- Trips an inductive limit sensor when a ram passes the end of its stroke.
- Datum: the ram's flat face and its centre line, where a T-slot runs. M5 slot nuts, 20 mm long, can be set at any height.
- Two sensors, 8 mm diameter, look at the face from 3.9 mm away, 22 mm left and right of the centre line. Range 4 mm on steel, but only some 1.6 mm on aluminium, which the ram is made of. Each end of the stroke has its own sensor, and the other must not respond.
- A plate passes 8 mm from the ram's face.
- The sensor trips 3 mm past the stroke and must stay tripped until the ram has stopped on its buffers, up to 38 mm further.
- No load but the ram's jerks.
- Two per ram, one for each end; 120 a year.

It has to be magnetic, thin and cheap, so it is 1.9 mm galvanised sheet, laser-cut and left flat. That leaves a 2 mm gap to the sensor, half its range.

The screws must sit on the centre line, while the sensor looks 22 mm beside it. So the plate is 44 mm wide but set off by 12 mm, and reaches 34 mm to one side and 10 mm to the other. It covers one sensor fully and stays 8 mm short of the other. Turned round, the same part serves the other end of the stroke.

The length of 50 mm covers the 38 mm of overrun with 12 mm spare. Two 5.5 mm holes, 26 mm apart, leave room for two slot nuts of 20 mm and keep the flag from turning.

CAD program (build123d, mm):

```python
"""Z flag."""

from build123d import *

CLEAR = {3: 3.4, 4: 4.5, 5: 5.5, 6: 6.6, 8: 9}
Z_FLAG_W, Z_FLAG_L, Z_FLAG_X, Z_FLAG_SCREWS = 44, 50, -12, 26
SHEET_T = 1.9
UP = (0, 0, 1)
UNDER = (Align.CENTER, Align.CENTER, Align.MAX)


def pair(apart, middle=0):
    return (middle - apart / 2, middle + apart / 2)


def seats(points, way=UP):
    """Places on a face that looks along way."""
    return [Plane(origin=p, z_dir=way).location for p in points]


def drill(places, d, depth):
    with Locations(*places):
        Cylinder(d / 2, depth, align=UNDER, mode=Mode.SUBTRACT)


Z_FLAG_HOLES = seats([(0, y, SHEET_T) for y in pair(Z_FLAG_SCREWS)])

with BuildPart() as flag:
    with BuildSketch():
        with Locations((Z_FLAG_X, 0)):
            RectangleRounded(Z_FLAG_W, Z_FLAG_L, 3)
    extrude(amount=SHEET_T)
    drill(Z_FLAG_HOLES, CLEAR[5], SHEET_T)

result = flag.part
```
